Each of two lamp doors on a robot turns on an upright axle, driven from below. Heights are from the lower end of the gearbox hub's bore.

- 0 to 35 mm: gearbox hub, bore 10 mm round with two flats 8 mm apart, and a set screw at 30 mm.
- 35 to 53 mm: the door's lower block, which takes the drive through the same shape of bore, with a set screw at 41.5 mm.
- 298 to 316 mm: the door's upper block, round bore, 10.1 mm.
- 338 to 345 mm: fixed bearing bush, 10 mm.
- 347 to 353 mm: silicone cable bush, pushed into the axle's upper end at 352 mm; it needs a 6 mm bore.
- Torque: 1.5 N m rated, 3 N m peak, over half a turn and back.
- A 4 mm lamp cable comes from above the bush and must get to the door between its blocks, at about 220 mm, without winding round anything.
- Disinfectant fog reaches the axle.

The yearly number is 400.

The cable decides the form. If it runs down the axle's own centre, half a turn only twists it. So the axle is a 10 x 2 mm tube of 304 stainless, sawn to 352 mm and passivated against the fog. Stock tube may be 0.1 mm over size and would then not enter hub and bush, so it is ordered with its outside ground to 10 h9. The 6 mm bore passes the cable, and a 5 x 26 mm slot centred at 220 mm lets it out. The cable has only 0.5 mm to spare on each side there, and would chafe on sharp edges as it twists. So the slot's edges are rounded to 0.3 mm, inside and out, before the axle is passivated.

Two flats, milled over the lowest 54 mm, carry the torque from hub to lower block. They are 7.8 mm apart in an 8 mm hub, so only the round centres the axle; the set screws take up the play.

The flats leave 0.9 mm of wall. At 3 N m the shear there is 3,000 / (2 x 47 x 0.9) = 35 MPa, which is low for this steel. The slot would weaken a tube in torsion, but it lies above the lower block, out of the drive's path.

The part in CadQuery (millimetres):

```python
"""Door axle. Its round centres it in the gearbox's hub. Its two flats, whose play set screws take up, carry the drive to the lower block; the lamps' wires run down its bore. Heights here are from the ground under the robot: the brief's 0 is z = 250."""

import cadquery as cq

AXLE_D, AXLE_BORE, AXLE_Z, AXLE_TOP, AXLE_FLAT, AXLE_SLOT = 10, 6, 250, 602, 3.9, (5, 26, 470)
SLOT_ROUND = 0.3  # on the slot's edges, inside and out, where the lamp cable twists
BLOCK_H = 18
BLOCK_Z = (285, 548)

axle = (
    cq.Workplane("XY", origin=(0, 0, AXLE_Z))
    .circle(AXLE_D / 2)
    .circle(AXLE_BORE / 2)
    .extrude(AXLE_TOP - AXLE_Z)
)

flats = (
    cq.Workplane("XY", origin=(0, 0, AXLE_Z))
    .pushPoints([(-AXLE_FLAT - 5, 0), (AXLE_FLAT + 5, 0)])
    .rect(10, 12)
    .extrude(BLOCK_Z[0] + BLOCK_H + 1 - AXLE_Z)
)

slot_w, slot_h, slot_z = AXLE_SLOT
slot = (
    cq.Workplane("XZ", origin=(0, 0, slot_z))
    .slot2D(slot_h, slot_w, 90)
    .extrude(-6)
)

axle = axle.cut(flats).cut(slot)

# The slot's rims on the bore and on the outside
around_slot = cq.selectors.BoxSelector(
    (-slot_w / 2 - 1, 0, slot_z - slot_h / 2 - 1),
    (slot_w / 2 + 1, AXLE_D / 2 + 1, slot_z + slot_h / 2 + 1),
    boundingbox=True,
)
axle = axle.edges(around_slot).edges("not |Y").fillet(SLOT_ROUND)

result = axle
```
